The robot's battery goes in from below, through an opening in the 6 mm steel base plate, and a hatch closes it. I need the part that holds the pack at the top and sides. It should also carry two 20 mm straps, 60 mm ahead of and behind the centre, from which the pack hangs while the hatch is off.

The pack weighs 4.6 kg and measures 152 mm across, 188 mm along and 82 mm high; its top is 81.5 mm above the plate. Reckon with a 5 g jolt, 226 N, in any level direction. Its lead leaves the rear face 60 mm left of centre, in a band 20 mm wide. A tray above leaves 92 mm over the plate. The tray's front and rear walls have their inner faces 100 mm from the centre and stop 6 mm above the plate. Beyond them the plate is free to 135 mm. Dry interior, 1,000 a year.

A strap of sheet over the pack, with a foot at each end, holds it lengthwise and upward. Short lips at the sides do the rest. One laser-cut blank of 3 mm S235, folded, gives all of it, zinc plated.

The legs stand 1 mm off the pack and leave 2 mm to the tray's walls. The feet run out under those walls and are screwed to the plate 111 mm from the centre, where a screwdriver can reach from above before the tray goes in. The strap is 76 mm wide, so its edge, 38 mm from the centre, stays clear of the lead.

In a 5 g jolt one leg alone would see 226 N x 41 mm = 9.3 N m on 114 mm³: 81 MPa, a third of yield.

The side lips are 90 mm long and reach about 20 mm down the pack, again with 1 mm of play. The two straps simply loop over the top, clear of the lips, and need no hooks or slots.

The part in build123d (millimetres):

```python
"""Battery retainer. z = 0 is the floor, 106 below the base plate's upper face; x = y = 0 is the centre."""

from build123d import *

PLATE_T = 3
CASTOR_H = 100
BASE_T = 6
BASE_Z = CASTOR_H
BASE_TOP = BASE_Z + BASE_T
BATTERY, PAD_T = (152, 188, 82), 5.5  # 10S8P pack of 18650 cells
BATTERY_BAY = (BATTERY[0] + 2, BATTERY[1] + 2)
BATTERY_Z = BASE_Z + PAD_T
BATTERY_TOP = BATTERY_Z + BATTERY[2]
RETAINER_W, RETAINER_SCREWS = 76, (28, 222)
CLEAR = {3: 3.4, 4: 4.5, 5: 5.5, 6: 6.6, 10: 11}  # ISO 273 medium
SIDES = (1, -1)


def corners(size, at=(0, 0)):
    return [(at[0] + i * size[0] / 2, at[1] + j * size[1] / 2) for i in SIDES for j in SIDES]


def bent_section(points, thickness, plane):
    """Section of folded sheet along these mid-plane corners; the inside radius is one thickness."""
    with BuildSketch() as section:
        with BuildLine():
            FilletPolyline(*points, radius=1.5 * thickness)
        trace(line_width=thickness)
    return plane * section.sketch.face()


top, low = BATTERY_TOP + PLATE_T / 2, BASE_TOP + PLATE_T / 2
lip, leg = (size / 2 + PLATE_T / 2 for size in BATTERY_BAY)
toe = RETAINER_SCREWS[1] / 2 + 9
with BuildPart() as retainer:
    strap = [(-toe, low), (-leg, low), (-leg, top), (leg, top), (leg, low), (toe, low)]
    extrude(bent_section(strap, PLATE_T, Plane.YZ), RETAINER_W / 2, both=True)
    extrude(bent_section([(-lip, top - 22), (-lip, top), (lip, top), (lip, top - 22)], PLATE_T, Plane.XZ), 45, both=True)
    with Locations(*[(x, y, low) for x, y in corners(RETAINER_SCREWS)]):
        Cylinder(CLEAR[5] / 2, PLATE_T, mode=Mode.SUBTRACT)

result = retainer.part
```
